All four lids of the robot are held open by gas struts, two to a lid. This is the anchor for the strut's end on the lid.

Datum is the pivot's centre. The lid's inner face is flat and 25 mm away; the lid is 2.5 mm sheet of aluminium 5052 and is painted once everything is on it. The strut's eye is 8 mm wide and runs beside your part with 0.2 mm of play, on a shoulder screw with an M8 thread that screws into your part. The strut swings as the lid opens, and needs free space round the pivot.

The strongest strut pushes with 250 N. Rain and dust; opened daily. 240 a year.

Since the anchor joins a 2.5 mm aluminium lid for good, it is made of the same 5052-H32 and welded on. That leaves no screw heads on the lid's outside, and one coat of powder covers both.

The M8 thread sets the thickness: 8 mm gives it one diameter. The load is small. The strut pushes 8.2 mm beside the plate's middle, so 250 N makes 2 N·m; at the eye, with the hole taken out, that is about 7 MPa.

The outline spreads from a nose with 12 mm corner radii, reaching 16 mm past the pivot, to a 50 mm foot. The long foot spreads the weld on thin sheet, and the narrow nose leaves the strut room to swing. It is laser cut, then drilled and tapped before welding: on the lid the hole runs only 25 mm above the sheet, too close for a drill spindle or a tap wrench to turn. A plug keeps the powder out of the thread.

The model, in CadQuery:

```python
"""Lid lug."""

import cadquery as cq

EYE_STANDOFF = 25
STRUT_LUG_T = 8

reach = EYE_STANDOFF

result = (
    cq.Workplane("XY")
    .workplane(offset=-STRUT_LUG_T / 2)
    .circle(4)
    .polyline([(-reach, -25), (16, -14), (16, 14), (-reach, 25)])
    .close()
    .extrude(STRUT_LUG_T)
    .edges("|Z and >X")
    .fillet(12)
)
```
